- Carries a small circuit board and its cover on the side of an instrument, in a fume hood.
- Datum: the middle of its back, on the rail's face; x toward the rear, y up, z outward.
- Rail: two M4 nuts in its grooves, at (0, -21) and (0, 35).
- Board: 78 x 112 mm, centred, underside at z 8, on four pressed M3 standoffs at (±34, ±51) that need 4.2 mm holes.
- Cover: slides on from outside. Inside it measures 80 x 152 mm with 7.5 mm corners. One M4 screw comes through its rear wall at y -63, z 12, and must find thread.
- Six leads are plugged into the board by hand, from the rear.
- Make 800 a year.

The plate has to be stiff under plugging, thin behind the board, and offer one upright face for the cover's screw. Zinc-plated 1.5 mm DC01, laser cut with a single bend, does all three.

It is 151.4 mm high and stays 0.3 mm inside the cover at top, bottom and front, so the plate itself centres the cover. Its corners are rounded at 8 and 6 mm to follow the cover's.

A tab 12.6 mm wide bends up to z 19 at the rear edge. It holds a clinch nut at y -63, z 12 for the cover's screw. The tab ends at y -56.7, just below the board's edge at -56, so the two do not meet.

The two 4.5 mm rail holes lie on the centre line between the standoffs. Their screws go in before the board.

The four standoffs are at x ±30, not at the brief's ±34. A pressed M3 standoff needs about 6 mm from centre to edge. At x 34 the rear holes would be centred 2.85 mm from the plate's rear edge at x 36.85 and leave 0.75 mm of steel; the edge would bulge and the standoffs work loose under plugging. Even a plate widened beside the tab to x 39.7, 0.3 mm inside the cover, would give only 5.7 mm. At x ±30 the holes have 6.85 mm at the rear and 9.7 mm at the front.

The board's designer is asked to move its four holes to (±30, ±51) as well. A board drilled at x ±34 does not fit this plate.

The model, in FreeCAD:

```python
"""Hub plate."""

import math

import FreeCAD as App
import Part
from FreeCAD import Vector

X, Z = Vector(1, 0, 0), Vector(0, 0, 1)
T = 1.5  # sheet thickness and inside bend radius
BEND = 2 * T
M4_CLEAR = 4.5
CLINCH_HOLE = 5.4
STANDOFF_HOLE = 4.2
GROOVE_PITCH = 28
GROOVES = [319 + GROOVE_PITCH * i for i in range(5)]
HUB_W = 85
HUB_WALL = 2.5
HUB_Z = 368
HUB_BOARD = (78, 112)

CLINCH = [Vector(HUB_W / 2 - 0.1 - 4.05, -63, 12)]
SCREWS = [Vector(0, z - HUB_Z, T) for z in (GROOVES[1], GROOVES[3])]


def grid(w, h, z=0):
    return [Vector(x, y, z) for x in (-w / 2, w / 2) for y in (-h / 2, h / 2)]


def board_holes(size):
    return grid(size[0] - 18, size[1] - 10)  # far enough in for pressed standoffs, which need 6 mm to the sheet's edge


def rods(places, d, start, end, way):
    return [Part.makeCylinder(d / 2, end - start, p + way * start, way) for p in places]


def pierce(shape, places, d, way=Z):
    return shape.cut(rods(places, d, -5, 5, way))


def flange(a, b, out, up, leg, t=T):
    """A bend and its leg on a sheet's edge from a to b, which lie on the inner face."""
    def at(u, v):
        return a + out * u + up * v

    c = math.sqrt(0.5)
    section = Part.Wire([
        Part.Arc(at(0, 0), at(t * c, t - t * c), at(t, t)).toShape(),
        Part.LineSegment(at(t, t), at(t, t + leg)).toShape(),
        Part.LineSegment(at(t, t + leg), at(2 * t, t + leg)).toShape(),
        Part.LineSegment(at(2 * t, t + leg), at(2 * t, t)).toShape(),
        Part.Arc(at(2 * t, t), at(2 * t * c, t - 2 * t * c), at(0, -t)).toShape(),
        Part.LineSegment(at(0, -t), at(0, 0)).toShape(),
    ])
    return Part.Face(section).extrude(b - a)


edge = HUB_W / 2 - HUB_WALL - 0.15 - BEND
part = Part.makeBox(edge + 39.7, 2 * 75.7, T, Vector(-39.7, -75.7, 0))
for side, r in ((-1, 8), (1, 6)):
    corners = [e for e in part.Edges if e.BoundBox.ZLength > T / 2 and e.CenterOfMass.x * side > 0]
    part = part.makeFillet(r, corners)
part = part.fuse(flange(Vector(edge, -69.3, T), Vector(edge, -56.7, T), X, Z, 16)).removeSplitter()
part = pierce(part, CLINCH, CLINCH_HOLE, X)
part = pierce(part, SCREWS, M4_CLEAR)
part = pierce(part, board_holes(HUB_BOARD), STANDOFF_HOLE)

result = part
Part.show(result)
```
